A screw-feeding tube swings in and out beside an upright screwdriver. This bracket is its hinge. Positions are from the hinge axis, with the tube held out by the bit.

- Hinge: a 2 mm pin in a fork with a 6.2 mm slot, whose floor lies 4 mm from the hinge axis, toward the tool. The bracket swings 7 degrees inward and 18 degrees further out.
- Tube coupling: a 16.03 mm spigot, 6 mm long, with a 19 mm shoulder. Its axis leans 33 degrees away from the tool at the top and passes 17.2 mm outside the hinge. Measured along that axis, the shoulder lies 3.3 mm below the hinge.
- Return spring: 4.6 mm across, horizontal, 4.4 mm above the hinge, with its outer end 2.6 mm outside the hinge axis. It pushes outward from the tool and so swings the tube's foot in.
- Hose clip: lies on the coupling's far side, held by one M2.5 screw 10.5 mm from the coupling's axis, toward the tool.
- Indoor use, 200 a year.

Two directions meet in this part: the hinge and spring follow the upright tool, while the coupling leans by 33 degrees. Milling from solid free-cutting steel holds both, from below, above and the side, and from a fourth direction for the spring's pocket, which enters from the tool's side at 33 degrees to the disc. Nickel protects it.

The base is a 22 mm disc, 6 mm thick, as long as the coupling's spigot. Its 16 mm bore gives a 0.03 mm press fit, and leaves a 3 mm wall, or 1.25 mm at the clip's M2.5 hole, which goes straight through.

From the disc a tongue 6 mm wide runs to the hinge, with 0.2 mm of play in the fork. Its hole is 2.05 mm, free on the pin. The face toward the tool slopes back from 2.8 mm beside the hinge axis, which keeps at least 1.4 mm of metal there.

The tongue rises 7.6 mm above the hinge to hold the spring's pocket, 5 mm across and about 3 mm deep at its middle. The pocket's upper edge is at 6.9 mm, so it stays closed all round. Its walls are thin: 0.5 mm at each side of the tongue, and 0.9 mm above the pin's hole.

The part in FreeCAD (millimetres):

```python
"""Feed bracket.

The origin lies on the coupling's axis at its shoulder, with z up along that leaning axis and x toward the tool.
The hinge axis is at x = 17.2, z = 3.3.
"""

import FreeCAD as App
import Part
from FreeCAD import Vector


def length(rows):
    return round(sum(row[1] for row in rows), 3)


PIVOT_HOLE = 2.05
FEED_PIVOT = (-23, 98.2)
FEED_SWING = 7.1
FEED_SLOPE = 40
FEED_KNEE_Z = 44
COUPLING_AT = 30
COUPLING = [((17, 19), 1), (19, 22), (16.03, 6)]
BRACKET_D, BRACKET_T, BRACKET_BORE, BRACKET_W, BRACKET_EYE_R, BRACKET_KNEE = 22, 6, 16, 6, 2.8, 14.6
BRACKET_TAIL = ((-1.4, 7.6), (-4.6, 7.6))  # its corners, from the pivot
HOSE_SCREW_X = 10.5
FEED_SPRING_UP = 4.4
FEED_SPRING_SEAT = (5, 5.4)
Y = Vector(0, 1, 0)
Z = Vector(0, 0, 1)


def placed(x, z, angle=0):
    """A place in the XZ plane, turned about y."""
    return App.Placement(Vector(x, 0, z), App.Rotation(Y, angle))


def drill(shape, place, way, diameter, depth):
    return shape.cut(Part.makeCylinder(diameter / 2, depth, place, way))


PIVOT_PLACE = placed(*FEED_PIVOT)
SWUNG = PIVOT_PLACE * placed(0, 0, FEED_SWING) * PIVOT_PLACE.inverse()
COUPLING_PLACE = SWUNG * placed(0, FEED_KNEE_Z, -FEED_SLOPE) * placed(0, COUPLING_AT)
BRACKET_PLACE = COUPLING_PLACE * placed(0, length(COUPLING[:2]))
BRACKET_EYE = BRACKET_PLACE.inverse() * PIVOT_PLACE  # upright in the tool


def bracket_side():
    def by_eye(x, z):
        return BRACKET_EYE.multVec(Vector(x, 0, z))

    heel = Vector(BRACKET_EYE.Base.x + BRACKET_EYE_R / 2, 0, 0)
    knee = Vector(BRACKET_KNEE, 0, BRACKET_T)
    # the back end runs past the round plan
    points = [Vector(-BRACKET_D, 0, 0), heel, by_eye(BRACKET_EYE_R, 0)]
    points += [by_eye(*corner) for corner in BRACKET_TAIL]
    points += [knee, Vector(-BRACKET_D, 0, BRACKET_T)]
    face = Part.Face(Part.makePolygon(points + points[:1]))
    face.translate(-Y * BRACKET_D)
    side = face.extrude(Y * (2 * BRACKET_D))
    edges = [e for e in side.Edges if any((e.CenterOfMass - corner).Length < 0.01 for corner in (heel, knee))]
    return side.makeFillet(2.2, edges)


def bracket_plan():
    disc = Part.makeCylinder(BRACKET_D / 2, BRACKET_D)
    arm = Part.makeBox(BRACKET_D + 4, BRACKET_W, BRACKET_D, Vector(0, -BRACKET_W / 2, 0))
    plan = disc.fuse(arm).removeSplitter()
    # the upright edges where the arm leaves the disc
    edges = [e for e in plan.Edges if e.BoundBox.ZLength > BRACKET_D / 2 and 1 < e.CenterOfMass.x < BRACKET_D / 2]
    return plan.makeFillet(2.2, edges)


seat = BRACKET_EYE.multVec(Vector(BRACKET_EYE_R, 0, FEED_SPRING_UP))
seat_way = BRACKET_EYE.Rotation.multVec(Vector(-1, 0, 0))

bracket = bracket_plan().common(bracket_side())
bracket = drill(bracket, Vector(0, 0, 0), Z, BRACKET_BORE, BRACKET_T)
bracket = drill(bracket, Vector(HOSE_SCREW_X, 0, 0), Z, 2.5, BRACKET_T)
bracket = drill(bracket, BRACKET_EYE.Base - Y * (BRACKET_W / 2), Y, PIVOT_HOLE, BRACKET_W)
bracket = drill(bracket, seat, seat_way, *FEED_SPRING_SEAT)

result = bracket.removeSplitter()
Part.show(result)
```
